In a robot's gripper, a crank pushes the fingertip through a pair of rods, one on each side of the crank's arm. This is the rod, 160 a year. The crank's arm is 5.6 mm thick and turns on a 3 mm pin, 14 mm long, that the two rods must hold between them. At the other end both rods turn on a 3 mm pin fixed in the fingertip, with a 5.6 mm link between them, inside a slot 16 mm wide. The linkage needs 58 mm between the pins. Together the pair carries up to 440 N along its length.

The slot settles the thickness. Take 5.6 mm for the middle link from 16, halve the rest, leave 0.2 mm of play on both faces of the rod, and 4.8 mm remains.

The two holes differ on purpose. At the crank the hole is 2.98 mm, so the rod grips the pin; the crank turns on it, and no clip or head is needed in the narrow space. The 14 mm pin reaches 4 mm into each rod. At the fingertip the pin is already fixed, so there the hole is 3.05 mm and the rod turns.

I mill it from 6061-T6, 6 mm wide with 7 mm eyes, and ream both holes. Each rod takes 220 N, and the metal beside the larger hole is 3.95 x 4.8 mm, so the stress is about 12 MPa.

The part in FreeCAD (millimetres):

```python
"""Finger coupler."""

import math

import FreeCAD as App
import Part
from FreeCAD import Vector

TIGHT = 0.02
PALM_SLOT = 16
COUPLER = 58
LINK_WIDTH = 6
LINK_EYE = 7
FINGER_PIN = 3
LINK_THICK = 5.6
SIDE_PLAY = 0.2
PIN_PLAY = 0.05


def round_bar(diameter, z0, z1, at=(0, 0)):
    return Part.makeCylinder(diameter / 2, z1 - z0, Vector(at[0], at[1], z0))


def link_outline(length):
    r = LINK_EYE / 2
    y = LINK_WIDTH / 2
    x = math.sqrt(r**2 - y**2)  # where the straight sides meet the eyes
    a = Vector(x, -y, 0)
    b = Vector(length - x, -y, 0)
    c = Vector(length - x, y, 0)
    d = Vector(x, y, 0)
    return Part.Face(Part.Wire([
        Part.LineSegment(a, b).toShape(),
        Part.Arc(b, Vector(length + r, 0, 0), c).toShape(),
        Part.LineSegment(c, d).toShape(),
        Part.Arc(d, Vector(-r, 0, 0), a).toShape(),
    ]))


thick = (PALM_SLOT - LINK_THICK) / 2 - 2 * SIDE_PLAY
link = link_outline(COUPLER).extrude(Vector(0, 0, thick))
link = link.cut(round_bar(FINGER_PIN - TIGHT, 0, thick))
link = link.cut(round_bar(FINGER_PIN + PIN_PLAY, 0, thick, (COUPLER, 0)))

result = link
Part.show(result)
```
